The case of a benchtop syringe pump carries the mechanism on its deck, the screen facing the user and the sockets behind, within 300 × 220 × 110 mm. From the deck's middle (x right, y back), two blocks over x −139 to 138 take M4 screws from below at x −128, −108, 96 and 124, y ±39, and set screws at x −102.5 and 91.5, y ±29; a 42 mm motor plate and belt pass through at x −127 to −110, and a 14 mm spring at (107.5, 27). A 5 mm bed under the deck takes the thrust; a 96 × 55 mm screen, four keys, a 27 × 47 mm mains inlet, a press-in M4 earth stud, a 110 × 64 mm board with two D-subs, a pedal jack, side walls and a removable floor also fit to the case, which is dripped on (IP31) and wiped with 70% ethanol, 400 a year.

The blocks stand 277 mm end to end, so the case is 280 mm wide. I laser-cut and fold it from one 1.5 mm sheet of stainless 304, which stands ethanol. Slope, deck and back then have no seam between them for a spill to enter. The blank, about 360 × 280 mm, weighs 1.1 kg after the cut-outs.

The panel slopes at 40°. Its front fold has a 10 mm radius, because a sharp one would run 17 mm further toward the user. At 85 mm high, the back wall takes the 64 mm board between its lip and the bed.

Lips turned under at front and back take press-in nuts for the floor. The back lip covers one row of block screws, so four 8 mm holes let their 7 mm heads through. Six vents are 2 mm wide, since IP3X keeps out a 2.5 mm probe.

CAD program (CadQuery, mm):

```python
"""Shell. The origin lies on the case's underside, 85 mm below the deck's middle; z points up."""

from math import cos, radians, sin, tan
import cadquery as cq

CLEAR = {3: 3.4, 4: 4.5, 5: 5.5}


def pattern(us, vs):
    return [(u, v) for u in us for v in vs]


WIDTH, HEIGHT, SHEET = 280, 85, 1.5
BACK_Y, BROW_Y, SLOPE = 54, -54, 40
NOSE_R, BEND_R = 10, 3
LIP_FRONT, LIP_BACK = -104, 33  # edges of the turned-under lips
FLOOR_FRONT = LIP_FRONT - 14
FLOOR_BACK = LIP_BACK + 17
FLOOR_HOLES = pattern((-80, 0, 80), (FLOOR_FRONT + 7, FLOOR_BACK - 7))
CLINCH_HOLE, STUD_HOLE = 4.2, 4
DRIVER_HOLE = 8  # in the back lip, under the blocks' screws
VENT_W, VENT_L = 2, 40  # under 2.5 wide for IP31
BACK_VENTS = pattern(range(-120, -79, 8), (45,))
PANEL_DOWN = 53
SCREEN_X, SCREEN_W, SCREEN_H = -7.5, 96, 55
WINDOW_W, WINDOW_H = SCREEN_W + 2, SCREEN_H + 2
DISPLAY_HOLES = pattern((SCREEN_X - 56.5, SCREEN_X + 56.5), (-33.75, 33.75))
KEY_X = 56
KEY_PITCH = 15.5
KEYS = [(KEY_X, KEY_PITCH * k) for k in (1.5, 0.5, -0.5, -1.5)]  # run, stop, forward, reverse
KEY_HOLE = 10.5
KEY_BOARD_X = 61
KEY_BOARD_HOLES = [(0, -32), (0, 32)]
BOARD_AT = (76, 42)
BOARD_HOLES = pattern((-50, 50), (-27, 27))
DSUBS = {9: ((-27, -22), 25, 17), 15: ((21, -22), 33.3, 25.3)}  # IEC 60807 D-sub: place on the board, screw spacing, shell width
DSUB_H = 8.4
DSUB_ROOM = 1.5
INLET_AT, INLET_W, INLET_H, INLET_SCREWS = (-30, 43), 27, 47, (-20, 20)  # IEC 60320 C14
EARTH_AT, PEDAL_AT, PEDAL_D = (-68, 22), (9, 62), 6
ROD_Y = 29
HOUSING_X = -97
BLOCK_X = 86
HOUSING_FEET = pattern((-31, -11), (-39, 39))
BLOCK_FEET = pattern((10, 38), (-39, 39))
DECK_HOLES = [(HOUSING_X + x, y) for x, y in HOUSING_FEET] + [(BLOCK_X + x, y) for x, y in BLOCK_FEET]
ROD_LOCK = 5.5  # set screw from the block's face
ROD_SCREWS = pattern((HOUSING_X - ROD_LOCK, BLOCK_X + ROD_LOCK), (-ROD_Y, ROD_Y))  # reached through bed and deck
BELT_SLOT_X, BELT_SLOT_L, BELT_SLOT_W = -119, 20, 45
POST_X = 21.5
POST_Y = 27
WELL_D = 15.5
PANEL = cq.Plane(
    (0, BROW_Y - PANEL_DOWN * cos(radians(SLOPE)), HEIGHT - PANEL_DOWN * sin(radians(SLOPE))),
    (1, 0, 0),
    (0, -sin(radians(SLOPE)), cos(radians(SLOPE))),
)
BACK = cq.Plane((0, BACK_Y, 0), (1, 0, 0), (0, -1, 0))
PANEL_STANDOFFS = DISPLAY_HOLES + [(KEY_BOARD_X + x, y) for x, y in KEY_BOARD_HOLES]
BOARD_STANDOFFS = [(BOARD_AT[0] + x, BOARD_AT[1] + z) for x, z in BOARD_HOLES]
INLET_HOLES = [(INLET_AT[0] + x, INLET_AT[1]) for x in INLET_SCREWS]
PORTS = {n: (BOARD_AT[0] + x, BOARD_AT[1] + z) for n, ((x, z), _, _) in DSUBS.items()}
PORT_HOLES = [(x + s * DSUBS[n][1] / 2, z) for n, (x, z) in PORTS.items() for s in (-1, 1)]


def case_corners(inset):
    """Corners (y, z, radius) of the case's section, so far inside its skin."""
    rise = radians(SLOPE)
    brow = BROW_Y + inset * tan(rise / 2)
    return [(brow - (HEIGHT - 2 * inset) / tan(rise), inset, NOSE_R - inset), (BACK_Y - inset, inset, BEND_R - inset),
            (BACK_Y - inset, HEIGHT - inset, BEND_R - inset), (brow, HEIGHT - inset, BEND_R - inset)]


def rounded(corners):
    """A sketch through corners (u, v, radius)."""
    points = [c[:2] for c in corners]
    sketch = cq.Sketch().polygon(points + points[:1])
    for u, v, r in corners:
        sketch = sketch.vertices(cq.selectors.NearestToPointSelector((u, v, 0))).fillet(r).reset()
    return sketch


def rounded_rect(w, h, r):
    return cq.Sketch().rect(w, h).vertices().fillet(r).reset()


def dsub_corners(n, more):
    """The D of a D-sub's shell, wide side up, so much larger all round."""
    w, h = DSUBS[n][2] / 2 + more, DSUB_H / 2 + more
    return [(-w + 1.2, -h, 2.5), (w - 1.2, -h, 2.5), (w + 0.3, h, 2.5), (-w - 0.3, h, 2.5)]


def case(inset):
    return cq.Workplane("YZ").placeSketch(rounded(case_corners(inset))).extrude(WIDTH / 2, both=True)


lip_gap = (
    cq.Workplane("YZ")
    .center((LIP_FRONT + LIP_BACK) / 2, 0)
    .rect(LIP_BACK - LIP_FRONT, 4 * SHEET)
    .extrude(WIDTH / 2, both=True)
)
shell = case(0).cut(case(SHEET)).cut(lip_gap)

# sloping panel
shell = (
    shell.copyWorkplane(cq.Workplane(PANEL))
    .pushPoints([(SCREEN_X, 0)])
    .placeSketch(rounded_rect(WINDOW_W, WINDOW_H, 1))
    .cutBlind(-SHEET)
    .pushPoints(KEYS)
    .circle(KEY_HOLE / 2)
    .cutBlind(-SHEET)
    .pushPoints(PANEL_STANDOFFS)
    .circle(CLINCH_HOLE / 2)
    .cutBlind(-SHEET)
)

# deck
shell = (
    shell.copyWorkplane(cq.Workplane("XY", origin=(0, 0, HEIGHT)))
    .pushPoints([(BELT_SLOT_X, 0)])
    .placeSketch(rounded_rect(BELT_SLOT_L, BELT_SLOT_W, 1))
    .cutBlind(-SHEET)
    .pushPoints(DECK_HOLES + ROD_SCREWS)
    .circle(CLEAR[4] / 2)
    .cutBlind(-SHEET)
    .pushPoints([(BLOCK_X + POST_X, POST_Y)])
    .circle(WELL_D / 2 + 0.5)
    .cutBlind(-SHEET)
)

# back
shell = (
    shell.copyWorkplane(cq.Workplane(BACK))
    .pushPoints([INLET_AT])
    .placeSketch(rounded_rect(INLET_W + 0.5, INLET_H + 0.5, 1))
    .cutBlind(SHEET)
    .pushPoints(BOARD_STANDOFFS + INLET_HOLES)
    .circle(CLINCH_HOLE / 2)
    .cutBlind(SHEET)
)
for n, at in PORTS.items():
    shell = shell.pushPoints([at]).placeSketch(rounded(dsub_corners(n, DSUB_ROOM))).cutBlind(SHEET)
shell = (
    shell.pushPoints(PORT_HOLES)
    .circle(CLEAR[3] / 2)
    .cutBlind(SHEET)
    .pushPoints([EARTH_AT])
    .circle(STUD_HOLE / 2)
    .cutBlind(SHEET)
    .pushPoints([PEDAL_AT])
    .circle(PEDAL_D / 2 + 0.15)
    .cutBlind(SHEET)
    .pushPoints(BACK_VENTS)
    .slot2D(VENT_L, VENT_W, 90)
    .cutBlind(SHEET)
)

# turned-under lips
shell = (
    shell.copyWorkplane(cq.Workplane("XY"))
    .pushPoints(FLOOR_HOLES)
    .circle(CLINCH_HOLE / 2)
    .cutBlind(SHEET)
    .pushPoints([(x, y) for x, y in DECK_HOLES if y > LIP_BACK])
    .circle(DRIVER_HOLE / 2)
    .cutBlind(SHEET)
)

result = shell
```
